A wrist reducer full of oil is driven by a dry toothed belt, and this part closes the reducer and supports its input shaft beside the pulley; 1,500 a year are needed. From the reducer's mounting face, its 148 mm pilot stands out 10 mm inside a 176 mm flange with fourteen M6 holes on a 162 mm circle, 22.5° apart with a gap at the rear; the shaft is 25 mm thick up to 19 mm out and then 20 mm, and the pulley, 70 mm across its flanges, begins at 31 mm and its belt at 34.5 mm. A 20 x 42 x 12 mm ball bearing here takes 700 N, an outer bearing bridge centres on an 80 mm bore with four M5 screws on a 92 mm circle, 25° and 70° either side of front, and a belt idler hangs on an M8 screw 68 mm behind the axis and 15 mm above it.

Seal, bearing and bridge must all be true to one shaft, so I turn the cap from 6061 bar. Aluminium is enough for 700 N on a 12 mm wide seat and keeps weight off the wrist.

The cap is 31 mm thick, which brings its face to the pulley. Inside, a recess 148 mm across and 11 mm deep centres it on the reducer's pilot. A 35 mm seat for a lip seal comes next, then the 42 mm bearing seat, so the bearing stays outside the oil.

A ring 80 mm across and 2.5 mm high centres the bridge. The two bearings then straddle the pulley, and the belt does not tilt the reducer's input gear.

The floor over the recess is 20 mm thick. It takes blind threads for idler and bridge without opening the oil room. Two M14 ports go through on purpose, for filling and draining. The fourteen screw heads are sunk 11 mm, clear of the belt.

The part in FreeCAD (millimetres):

```python
"""A5 cap."""

import math
import FreeCAD as App
import Part
from FreeCAD import Vector

EDGE = 0.5  # broken edge
PLAY = 0.04
TIGHT = 0.012
PITCH = {3: 0.5, 4: 0.7, 5: 0.8, 6: 1, 8: 1.25, 10: 1.5, 12: 1.75, 14: 1.5, 16: 2, 18: 1.5, 24: 3}  # ISO 261
CLEAR = {3: 3.4, 4: 4.5, 5: 5.5, 6: 6.6, 8: 9, 10: 11, 12: 13.5, 16: 17.5, 24: 25}  # ISO 273
SINK = {4: 8, 5: 10, 6: 11, 8: 15, 10: 18, 12: 20, 16: 26}  # DIN 974
BEARINGS = {"6004": (20, 42, 12), "6007": (35, 62, 14), "6201": (12, 32, 10), "61818": (90, 115, 13), "32004": (20, 42, 15), "32005": (25, 47, 15)}
OIL_PLUG = 10


class A5:
    flange = 176
    pilot = 148
    inward = 10  # pilot's length from the seat toward the input side
    outward = 48  # seat to output face
    case_pcd = 162
    case_screws = tuple(22.5 * (k + 0.5) for k in range(-7, 7))  # their angles
    case_screw = 6


CROSS_X = -127
FAR_FACE = -119
BRIDGE_PILOT = (73, 80, 2.5)
BRIDGE_PCD = 92
BRIDGE_ANGLES = (-70, -25, 25, 70)
SWIVEL_WIDTH = 80
ECCENTRIC = 4
WRIST_ROLLER = (63, 15)
A5_SEAL = (25, 35, 7)
Z = Vector(0, 0, 1)


def polar(r, angle):
    return r * math.cos(math.radians(angle)), r * math.sin(math.radians(angle))


def ring(z, pcd, angles):
    """Points on a pitch circle at the angles given."""
    return [Vector(*polar(pcd / 2, a), z) for a in angles]


def lathe(profile):
    """Revolves (radius, height) points about z."""
    points = [Vector(r, 0, z) for r, z in profile]
    face = Part.Face(Part.makePolygon(points + points[:1]))
    return face.revolve(Vector(0, 0, 0), Z, 360)


def steps(start, *rows, edge=EDGE, inside=False):
    """A turned contour from rows (diameter, end), with its standing edges broken."""
    way, points, z = -1 if inside else 1, [], start
    for k, (d, end) in enumerate(rows):
        for other, at, sign in ((k - 1, z, 1), (k + 1, end, -1)):
            proud = way * (d - rows[other][0]) / 2 if 0 <= other < len(rows) else math.inf
            points += [(d / 2 - way * edge, at), (d / 2, at + sign * edge)][::sign] if edge and proud > edge + 0.3 else [(d / 2, at)]
        z = end
    return points


def holes(at, d, depth):
    return [Part.makeCylinder(d / 2, depth, p - Z * depth) for p in at]


def taps(at, screw, depth, top=0, drilled=0, point=140):
    """Threads at their nominal diameter, with the core drilling that goes on behind them.

    top: how far metal may stand over the points
    drilled: the depth of the drilling
    point: of the drill
    """
    core = (screw - PITCH[screw]) / 2
    drilled = drilled or depth + 2 * PITCH[screw]
    tip = core / math.tan(math.radians(point / 2))
    tool = lathe([(0, -drilled - tip), (core, -drilled), (core, -depth), (screw / 2, -depth), (screw / 2, top), (0, top)])
    return [tool.translated(p) for p in at]


A5_SEAT = -SWIVEL_WIDTH / 2 - A5.outward
ROLLER_AT = (CROSS_X + WRIST_ROLLER[0], WRIST_ROLLER[1])  # the idler's axis, as seen from outside
ROLLER_SCREW = (ROLLER_AT[0] - ECCENTRIC, ROLLER_AT[1])


def bored(start, *rows):
    return steps(start, *rows, inside=True)


SEAT_6004 = BEARINGS["6004"][1] - TIGHT
CAP_LENGTH, CAP_RECESS = A5_SEAT - FAR_FACE, A5.inward + 1

# keeps the A5 reducer's oil from the belt and, with the bridge, the belt's pull from its gears
outside = steps(0, (A5.flange, CAP_LENGTH), (BRIDGE_PILOT[1] - PLAY / 2, CAP_LENGTH + BRIDGE_PILOT[2]))
inside = bored(0, (A5.pilot, CAP_RECESS), (A5_SEAL[1], CAP_LENGTH - 12), (SEAT_6004, CAP_LENGTH), (BRIDGE_PILOT[0], CAP_LENGTH + BRIDGE_PILOT[2]))
cuts = {
    "sinks": holes(ring(CAP_LENGTH, A5.case_pcd, A5.case_screws), SINK[A5.case_screw], 11),
    "holes": holes(ring(CAP_LENGTH, A5.case_pcd, A5.case_screws), CLEAR[A5.case_screw], CAP_LENGTH + 1),
    "roller thread": taps([Vector(*ROLLER_SCREW, CAP_LENGTH)], 8, 15),
    "bridge threads": taps(ring(CAP_LENGTH, BRIDGE_PCD, BRIDGE_ANGLES), 5, 13),
    "oil ports": taps([Vector(0, y, CAP_LENGTH) for y in (64, -64)], 14, OIL_PLUG + 3, top=1, drilled=CAP_LENGTH - CAP_RECESS + 1, point=118),
}

result = lathe(outside + inside[::-1])
for tools in cuts.values():
    result = result.cut(tools)

Part.show(result)
```
